The user reads a hand-mounted controller from the wrist side. This frame sits on its flat black cover, round a display and a bar of status light.

Requirements, from the cover's front thumb-side corner (x to the wrist, y to the little finger, mm):
- leave open the display's hole, 15.3 × 26.3 at the surface, centred at (28.2, 31);
- leave open the light bar, 18 × 2, centred at (37, 52.7), long side along x;
- locate in two 3.2 holes, 2 deep, at (21, 53) and (42.5, 31);
- stay within the cover: 0 to 55 by 0 to 70, with its thumb-side wrist corner cut off from (32.4, −3.3) to (55, 25);
- stand no more than 4 high;
- no sharp edges, as sleeves and bags rub over it;
- 200 a year.

It carries no load, so looks and reading angle decide. Cream PETG sets the frame off from the black cover. It is printed face down in 0.1 mm layers, which keep the rounded edges smooth, with the pegs pointing up.

The frame is 3 mm thick. Its window is 16 × 27 mm, just over the cover's hole. The wrist-side wall of the window lies back by 2.4 mm above a 0.5 mm land, because that is the wall that would hide the picture from a reader at the wrist.

A 21 × 4.4 mm slot frames the light bar. Outer edges have a 1 mm radius and the openings 0.7 mm, so cloth slides over them.

Two 2.6 mm pegs locate it for gluing. At 1.6 mm long they end inside the 2 mm cover. A narrow slit, 0.5 × 11 mm, runs in from one end. It is cut after the rounding, which alone would leave its edges square, both on top and where it opens at the end, and miss the need for no sharp edges. So they have a 0.3 mm chamfer, which widens the slit to 1.1 mm at the surface.

CAD program (CadQuery, mm):

```python
"""Bezel."""

import cadquery as cq

LEAD_IN = 0.3
BEZEL_H, BEZEL_EDGE, BEZEL_RIM = 3, 1, 0.7  # and the radii round its outside and its openings
BEZEL_X0, BEZEL_X1, BEZEL_TAB_X, BEZEL_Y0, BEZEL_TAB_Y, BEZEL_Y1 = 17.5, 47, 50, 13.8, 46.6, 58.8
BEZEL_CORNERS = [(BEZEL_X0, BEZEL_Y0, 2), (38.5, BEZEL_Y0, 2), (BEZEL_X1, 26, 2), (BEZEL_X1, BEZEL_TAB_Y, 0.3), (BEZEL_TAB_X, BEZEL_TAB_Y, 2.4),
                 (BEZEL_TAB_X, BEZEL_Y1, 2.4), (BEZEL_X0, BEZEL_Y1, 2.4)]
WINDOW_X, WINDOW_Y, WINDOW_L, WINDOW_W, WINDOW_SLOPE, WINDOW_LAND = 28.2, 31, 16, 27, 2.4, 0.5
LAMP_X, LAMP_Y, LAMP_SLOT_L, LAMP_SLOT_W = 37, 52.7, 21, 4.4
SLIT_X, SLIT_L, SLIT_W = 24.3, 11, 0.5
BEZEL_PEGS, PEG_D, PEG_L = [(21, 53), (42.5, WINDOW_Y)], 2.6, 1.6


def outline(corners):
    """A polygon of (x, y, radius) corners."""
    points = [c[:2] for c in corners]
    shape = cq.Sketch().polygon(points + points[:1])
    for x, y, radius in corners:
        shape = shape.vertices(cq.selectors.NearestToPointSelector((x, y, 0))).fillet(radius).reset()
    return shape


bezel = (
    cq.Workplane("XY")
    .placeSketch(outline(BEZEL_CORNERS))
    .extrude(BEZEL_H)
    .faces(">Z")
    .edges()
    .fillet(BEZEL_EDGE)
)

# window, with its wrist side laid back
front, back = WINDOW_X - WINDOW_L / 2, WINDOW_X + WINDOW_L / 2
window = (
    cq.Workplane("XZ", origin=(0, WINDOW_Y, 0))
    .polyline([(front, 0), (back, 0), (back, WINDOW_LAND), (back + WINDOW_SLOPE, BEZEL_H), (front, BEZEL_H)])
    .close()
    .extrude(WINDOW_W / 2, both=True)
)
lamp_slot = cq.Workplane("XY", origin=(LAMP_X, LAMP_Y, 0)).box(
    LAMP_SLOT_L, LAMP_SLOT_W, BEZEL_H, centered=(True, True, False)
)
bezel = bezel.cut(window).cut(lamp_slot)
rims = [edge for rim in bezel.faces(">Z").val().innerWires() for edge in rim.Edges()]
bezel = bezel.newObject(rims).fillet(BEZEL_RIM)

slit = cq.Workplane("XY", origin=(SLIT_X, BEZEL_Y1 - SLIT_L / 2, 0)).box(
    SLIT_W, SLIT_L, BEZEL_H, centered=(True, True, False)
)
bezel = bezel.cut(slit)
slit_edges = [edge for edge in bezel.edges().vals() if abs(edge.Center().x - SLIT_X) < SLIT_W  # the slit's edges on top and at its open end
              and (edge.Center().z > BEZEL_H - BEZEL_EDGE or edge.Center().y > BEZEL_Y1 - BEZEL_EDGE)]
bezel = bezel.newObject(slit_edges).chamfer(LEAD_IN)

pegs = cq.Workplane("XY").pushPoints(BEZEL_PEGS).circle(PEG_D / 2).extrude(-PEG_L)
bezel = bezel.union(pegs).faces("<Z").edges().chamfer(LEAD_IN)

result = bezel
```
